- Right wall of the air path in a 1U router, from the switch chip's fins past the processor's fins to the rear fans.
- Datum: the case's lower left rear corner, seen from behind; x right, y forward, z up; mm.
- Case: rear wall's inside y = 2, floor top z = 1, lid's underside z = 43.
- Board: top z = 8.6, rear edge y = 46. M3 threads under it at (395.1, 58.1) and (375.7, 126.0).
- Right fan: x = 362.2 to 402.2, y = 2 to 22.
- Processor's heat sink: fins up to x = 373.8, y = 60 to 116; below them an ear, top z = 15, up to x = 382. Pins with 6 mm heads stand on the ear at x = 378, y = 68 and 108.
- Switch chip's fins: right side x = 362, y = 127 to 167.
- Air up to 65 °C; parts near it carry 12 V.
- 20,000 a year.

The wall only steers air, so 0.8 mm flame-retardant polycarbonate is enough, and it insulates. It is cut on a steel-rule die and folded hot, without a mould.

Seen from above it starts at (414, 3), outside the fan, and runs in to (375.5, 88), midway between the two pins. There it passes about 1.5 mm from the outer fin, so little air escapes round the sink. A straight run on to the switch chip's fins would cut through the processor's fins. The wall therefore goes out to (391, 113.5), round the sink's corner, and back to (363, 125.5).

It ends 0.5 mm under the lid and stands 1.6 mm clear of the board. Over the sink's ear the lower edge rises to z = 16; behind the board it drops to 0.5 mm above the floor. Two feet, 9 mm wide, fold away from the air path onto the threads.

The part in FreeCAD (millimetres):

```python
"""Right baffle."""

from math import tan
import FreeCAD as App
import Part
from FreeCAD import Vector

T = 1.0  # sheet of tray and lid
M3_CLEAR = 3.4
PCB = 1.6
MAIN_STANDOFF = 7
MAIN_Y = (46, 207.5)
MAIN_TOP = MAIN_STANDOFF + PCB
CPU_AT = (338, 88)
CHIP_H = 2.4
PAD_T = 0.5
SINK_BASE = 3.5
FIN_PITCH = 5
CPU_FINS = 15
SINK_EAR = 9
SINK_Z = MAIN_TOP + CHIP_H + PAD_T
BAFFLE_T, BAFFLE_TOP, FOOT_W, FOOT_L, FOOT_HOLE = 0.8, 42.5, 9, 10, 5.5
WAIST = (CPU_FINS - 1) * FIN_PITCH / 2 + 2.5
RIGHT_BAFFLE = [(414, 3), (CPU_AT[0] + WAIST, CPU_AT[1]), (391, 113.5), (363, 125.5)], [(0, 58, -1), (2, 19, -1)]  # corners; feet: leg, way along it, side
Z = Vector(0, 0, 1)


def folded(plane, points, span, t, r):
    """Sheet whose middle runs through the points, bent at each corner, between two offsets of the plane."""
    points = [p + Z * span[0] for p in points]
    first = points[0] - Z.cross((points[1] - points[0]).normalize()) * (t / 2)
    edges = []
    here = first
    # up one side of the sheet and back down the other
    for path in (points, points[::-1]):
        ways = [(b - a).normalize() for a, b in zip(path, path[1:])]
        start = path[0] + Z.cross(ways[0]) * (t / 2)
        if not start.isEqual(here, 1e-7):
            edges.append(Part.LineSegment(here, start).toShape())
        here = start
        for corner, a, b in zip(path[1:], ways, ways[1:]):
            angle = a.getAngle(b)
            setback = (r + t / 2) * tan(angle / 2)
            arc_start = corner - a * setback + Z.cross(a) * (t / 2)
            arc_end = corner + b * setback + Z.cross(b) * (t / 2)
            bulge = (arc_end - arc_start).Length / 2 * tan(angle / 4)
            arc_mid = (arc_start + arc_end) * 0.5 + (a - b).normalize() * bulge
            edges.append(Part.LineSegment(here, arc_start).toShape())
            edges.append(Part.Arc(arc_start, arc_mid, arc_end).toShape())
            here = arc_end
        end = path[-1] + Z.cross(ways[-1]) * (t / 2)
        edges.append(Part.LineSegment(here, end).toShape())
        here = end
    sheet = Part.Face(Part.Wire(edges)).extrude(Z * (span[1] - span[0]))
    sheet.Placement = plane
    return sheet


def foot_planes(corners, feet):
    """For each foot of a baffle, an upright plane through the wall, its x along the foot."""
    for leg, distance, side in feet:
        way = (Vector(*corners[leg + 1]) - Vector(*corners[leg])).normalize() * side
        yield App.Placement(
            Vector(*corners[leg]) + way * (side * distance),
            App.Rotation(Z.cross(way), Z, way, "ZXY"),
        )


BAFFLE_SCREWS = [tuple(round(v, 1) for v in tuple(plane.multVec(Vector(FOOT_HOLE, 0, 0)))[:2]) for plane in foot_planes(*RIGHT_BAFFLE)]


def baffle(corners, feet):
    """A folded wall from the board to the lid. It steps up over the processor sink's ear, and down to the floor behind the board."""
    points = [Vector(*c) for c in corners]
    start, waist, onward = points[:3]
    low = MAIN_TOP + 2 * BAFFLE_T
    back, on = (start - waist).normalize(), (onward - waist).normalize()

    def wall(points, span):
        return folded(App.Placement(), points, span, BAFFLE_T, BAFFLE_T)

    sheets = [
        wall(points, (SINK_Z + SINK_BASE + 1, BAFFLE_TOP)),
        wall([start, waist + back * (SINK_EAR / abs(back.x))], (low, BAFFLE_TOP)),
        wall([waist + on * (SINK_EAR / abs(on.x)), *points[2:]], (low, BAFFLE_TOP)),
        wall([start, start + back * ((MAIN_Y[0] - 1 - start.y) / back.y)], (T + 0.5, low)),
    ]
    for plane in foot_planes(corners, feet):
        profile = [
            Vector(0, low + 1, 0),
            Vector(0, MAIN_TOP + BAFFLE_T / 2, 0),
            Vector(FOOT_L, MAIN_TOP + BAFFLE_T / 2, 0),
        ]
        sheets.append(folded(plane, profile, (-FOOT_W / 2, FOOT_W / 2), BAFFLE_T, BAFFLE_T))
    sheet = sheets[0].multiFuse(sheets[1:])

    for x, y in BAFFLE_SCREWS:
        sheet = sheet.cut(Part.makeCylinder(M3_CLEAR / 2, BAFFLE_T, Vector(x, y, MAIN_TOP)))
    return sheet.removeSplitter()


result = baffle(*RIGHT_BAFFLE)
Part.show(result)
```
